- Heats the rim of a spinning graphite carrier, 325 mm across, from below, to make up for heat lost to the cold wall.
- Power: 5 kW from its own supply, at most 25 V and 300 A.
- Datum for positions: the carrier's axis. Two flat current straps lie below, each taking two M3 bolts at x ±9.5, y 148 and 157 mm. Ceramic posts carry the rest and let it grow.
- Inside it lies another live heater, 146.5 mm in radius. Near the straps that heater ends in two round loops of 21 mm radius, centred at x ±30.5, y 121.7 mm. The cold gap must be 7 mm everywhere.
- Shield bore round it: 360 mm.
- About 2,000 °C, in thin hydrogen and nitrogen with some ammonia.
- 200 a year; the budget rules out rhenium.

A single split ring is enough: current enters beside the gap and leaves on its other side after nearly a full turn. Its outside matches the carrier at 325 mm. The 7 mm gap to the inner heater sets the bore radius at 153.5 mm, which leaves a width of 9 mm.

In 1 mm tungsten that gives about 0.075 Ω hot, so 5 kW takes 19.4 V and 258 A. A 19 mm ring would need about 380 A.

The inner bolts lie inside the bore, so two 11 mm tabs reach inward, 8 mm apart. Their corners toward the loops are rounded to 5.5 mm, concentric with the inner bolt holes. That keeps 7.1 mm to the loops and 3.8 mm of metal round those holes.

Laser cutting from ground sheet needs no die and leaves a flat underside for the straps. The tabs are lapped 0.02 mm on top, for the bolt heads.

The model, in build123d:

```python
"""Outer filament."""

from build123d import *

SHEET = 1  # bought ground, so that a current strap of any width lies flat on its underside
BOLT_HOLE = 3.4  # ISO 273 medium, for the M3 bolts of the reactor's current straps
BOLT_X = 9.5
LAND_X = 14.5  # the lapped lands under the bolt heads reach this far from the centre line
LAND_DEPTH = 0.02  # off the top face only
RUN_OUT = 2  # a land rises to the face over this length and leaves no notch
CORNER_R = 1.5
RING_R = 162.5
RING_WIDTH = 9
RING_BORE_R = RING_R - RING_WIDTH
TAB_GAP = 8
TAB_WIDTH = 11
TAB_Y = 142.5  # the tabs' inner edge
TAB_R = 3
TAB_RELIEF_R = 5.5  # the corner that faces a hairpin: the zones keep their full gap here, for growth and bolt play
TAB_BOLTS_Y = (148, 157)


def outer_blank():
    """A split ring that heats the carrier's rim, with a tab on each side of its gap."""
    with BuildPart() as filament:
        with BuildSketch() as outline:
            Circle(RING_R)
            Circle(RING_BORE_R, mode=Mode.SUBTRACT)
            with Locations((0, TAB_Y)):
                Rectangle(TAB_GAP + 2 * TAB_WIDTH, RING_BORE_R - TAB_Y, align=(Align.CENTER, Align.MIN))
                Rectangle(TAB_GAP, RING_R, mode=Mode.SUBTRACT)
            # The tabs' roots, their corners toward the hairpins and toward the gap, then the ring's ends
            fillet(outline.vertices().group_by(Axis.Y)[-2], TAB_R)
            fillet(outline.vertices().sort_by_distance((0, TAB_Y))[2:4], TAB_RELIEF_R)
            fillet(outline.vertices().sort_by_distance((0, TAB_Y))[:2], TAB_R)
            fillet(outline.vertices().group_by(Axis.Y)[-1], CORNER_R)
            with Locations([(x, y) for x in (-BOLT_X, BOLT_X) for y in TAB_BOLTS_Y]):
                Circle(BOLT_HOLE / 2, mode=Mode.SUBTRACT)
        extrude(amount=SHEET)
    return filament.part


blank = outer_blank()
start_y = TAB_Y
end_y = RING_R

with BuildPart() as filament:
    add(blank)
    with BuildSketch(Plane.XZ.offset(-start_y)):
        Polygon((-LAND_X, SHEET - LAND_DEPTH), (LAND_X, SHEET - LAND_DEPTH),
                (LAND_X + RUN_OUT, SHEET), (-LAND_X - RUN_OUT, SHEET), align=None)
    extrude(amount=start_y - end_y, mode=Mode.SUBTRACT)

result = filament.part
```
